An operator standing behind the robot should be able to see by eye where the nozzle points. Put a raised mark on top of the nozzle's hood, at its front end. The same piece should hold the hood's front down on the bracket below it.

Datum is the hood's centreline and its front edge. The top is flat for 68 mm either side of the centreline. Two 4.5 mm holes lie 20 mm behind the front edge and 16 mm either side of the centreline. Under the 3 mm hood is a 1.9 mm bracket with M4 nuts pressed into it.

The mark must not overhang the front edge or catch hoses and gloves. It sees spray, soot and rough handling, but carries only the pull of its screws. Volume is 40 a year.

A small solid plate does both jobs. I cut it from 4.76 mm 6061-T6, tumble it to take off the edges and leave it bright. It stands up enough to be seen across the hood from behind, and is too low to snag.

It is 52 mm wide across the jet and 24 mm long, centred on the hood, with 4 mm corner radii. Its front stops 8 mm short of the hood's edge. The two holes are 32 mm apart, which leaves 10 mm from each centre to the plate's end.

The holes are countersunk for M4 screws, so the top stays smooth. The heads need 2.5 mm of the thickness, and the rest clamps the hood flat onto its bracket. A 12 mm screw reaches 4.2 mm below the hood, through the bracket and its nut.

The part in build123d (millimetres):

```python
"""Sight. The origin is the middle of its underside: on the hood's top and centreline, 20 mm behind the front edge.
The 208 in SIGHT_SCREWS is counted from the head's tilt axis, and isn't used here."""

import math
from build123d import *

X, Y, Z = Vector(1, 0, 0), Vector(0, 1, 0), Vector(0, 0, 1)  # forward, left, up
CUT = Mode.SUBTRACT
SHEET_5 = 4.76
CLEAR = {3: 3.4, 4: 4.5, 5: 5.5, 6: 6.6, 8: 9, 10: 11, 12: 13.5, 16: 17.5}
G_1_4 = 13.16
CLEAR[G_1_4] = 14
SIGHT_SCREWS = [(208, -16), (208, 16)]


def at_z(z):
    return Plane.XY.offset(z)


def spot(at, way=Z, x=None):
    """A place whose z axis points along way."""
    return Plane(Vector(at), x_dir=x or (Y if abs(Vector(way).X) > 0.9 else X), z_dir=way).location


def outline(plane, corners):
    """A closed sketch through corners (u, v) or (u, v, radius)."""
    points, runs = [Vector(c[0], c[1]) for c in corners], []
    for k, (p, corner) in enumerate(zip(points, corners)):
        if len(corner) == 2:
            runs.append([p])
            continue
        a, b = (points[k - 1] - p).normalized(), (points[(k + 1) % len(points)] - p).normalized()
        half, r = math.radians(a.get_angle(b)) / 2, corner[2]
        runs.append([p + a * (r / math.tan(half)), p + (a + b).normalized() * (r / math.sin(half) - r), p + b * (r / math.tan(half))])
    with BuildSketch(plane) as sketch:
        with BuildLine():
            for k, run in enumerate(runs):
                if (runs[k - 1][-1] - run[0]).length > 1e-6:
                    Line(runs[k - 1][-1], run[0])
                if len(run) == 3:
                    ThreePointArc(*run)
        make_face()
    return sketch.sketch


def rectangle(u0, u1, v0, v1, r=0):
    return [(u, v, r) if r else (u, v) for u, v in ((u0, v0), (u1, v0), (u1, v1), (u0, v1))]


def block(x0, x1, y0, y1, z0, z1, r=0, mode=Mode.ADD):
    extrude(outline(at_z(z0), rectangle(x0, x1, y0, y1, r)), z1 - z0, mode=mode)


def rods(points, way, d, length, mode=Mode.ADD):
    with Locations(*[spot(p, way) for p in points]):
        Cylinder(d / 2, length, align=(Align.CENTER, Align.CENTER, Align.MIN), mode=mode)


def holes(points, way, d, depth):
    rods(points, way, d, depth, CUT)


def countersunk(points, way, d, t):
    """Holes for ISO 10642 screws."""
    holes(points, way, CLEAR[d], t)
    with Locations(*[spot(p, way) for p in points]):
        Cone(1.12 * d, d / 2, 0.62 * d, align=(Align.CENTER, Align.CENTER, Align.MIN), mode=CUT)


with BuildPart() as sight:
    block(-12, 12, -26, 26, 0, SHEET_5, 4)
    countersunk([(0, y, SHEET_5) for _, y in SIGHT_SCREWS], -Z, 4, SHEET_5)

result = sight.part
```
